The head of a toy robot dog is two shells, front and rear, that close round this piece, which alone ties the head to the body and must keep it from turning. From the neck's middle at the underside of the head's floor, x to the rear and z up, the floor is 2 mm thick and has a hole 26.2 mm along x by 22.2 mm, with 4 mm corners; for draft it rises by 0.7° from the middle to front and rear, so that its top is 2.2 mm up at x ±16.5; the body's deck is 1.2 mm below, past a trim band with a 37 × 34 mm oval hole, and two 2.3 mm tapping screws, 8 mm long, come up through the 2 mm deck at y ±7.2. Seven wires must pass with their 15 × 4.5 mm plug already fitted, on through a slot in the deck that is 18 mm along x by 7.4 mm and has its middle at x 1, the head may be pulled upward with 70 N, and 200,000 are needed a year.

Because the head closes round it, the plate can be wider than its hole. A flange of 33 × 29 mm lies on the head's floor and overlaps the hole by 3.4 mm all round. Below it a 26 × 22 mm spigot passes through floor and band and stands on the deck. Its oblong shape, with 0.1 mm of play a side, stops the head turning.

It is an ABS moulding, parted at the flange. The spigot is hollowed from above to a 1.8 mm floor and 1.7 mm walls, so that it cools evenly.

Two 5 mm bosses take the screws with 6 mm of thread. A 70 N pull is 35 N a screw, or about 1 MPa of shear round the thread.

Between the bosses there is 9.4 mm. The wires' slot takes 7.4 mm of that and is 18 mm long, so the plug goes through and 1 mm of floor is left beside each boss.

CAD program (CadQuery, mm):

```python
"""Neck plate. Its flange lies on the head's floor; two screws from inside the back draw it down on the deck."""

import math
import cadquery as cq

WALL = 2.0
DRAFT, CORE_DRAFT = 0.7, 0.55  # on walls and bosses; in bores
BOSS_D = 4.4
PILOT_D = 1.8
COLLAR_T = 1.2
NECK_SPIGOT, NECK_FLANGE, NECK_SCREW_Y = (26, 22), (33, 29), 7.2
NECK_SLOT, NECK_SLOT_X = (18, 7.4), 1  # the wires' way
SIDES = (-1, 1)  # left, right
X = cq.Vector(1, 0, 0)
Z = cq.Vector(0, 0, 1)
SLOPE = math.tan(math.radians(DRAFT))
NECK_SEAT = WALL + NECK_FLANGE[0] / 2 * SLOPE


def pin(at, way, d, length, draft):
    """A round feature, d across at its start, that widens by the draft on its way."""
    end_radius = d / 2 + length * math.tan(math.radians(draft))
    return cq.Solid.makeCone(d / 2, end_radius, length, cq.Vector(*at), way)


def pad(at, way, size, length, draft=0.0, radius=0.0):
    """An oblong feature of that size at its start, that widens by the draft on its way."""
    profile = cq.Sketch().rect(*size).vertices().fillet(radius)
    return cq.Workplane(cq.Plane(at, X, way)).placeSketch(profile).extrude(length, taper=-draft)


floor = -COLLAR_T
plate = (
    pad((0, 0, NECK_SEAT), Z, NECK_FLANGE, 1.8, radius=8)
    .union(pad((0, 0, NECK_SEAT), -Z, NECK_SPIGOT, NECK_SEAT - floor, -DRAFT, 4))
    .cut(pad((0, 0, floor + 1.8), Z, [v - 3.4 for v in NECK_SPIGOT], 8, DRAFT, 2.4))
)

for side in SIDES:
    plate = plate.union(cq.Workplane(obj=pin((0, side * NECK_SCREW_Y, 6), -Z, BOSS_D + 0.6, 6, DRAFT)))

for side in SIDES:
    # A cored hole that is PILOT_D across a little way in, with a chamfer at its mouth
    y, d = side * NECK_SCREW_Y, PILOT_D + 0.06
    plate = plate.cut(cq.Workplane(obj=pin((0, y, floor), Z, d, 9, -CORE_DRAFT)))
    plate = plate.cut(cq.Workplane(obj=pin((0, y, floor - 0.01), Z, d + 0.4, 0.3, -45)))

result = plate.cut(pad((NECK_SLOT_X, 0, -4), Z, NECK_SLOT, 12, radius=2))
```
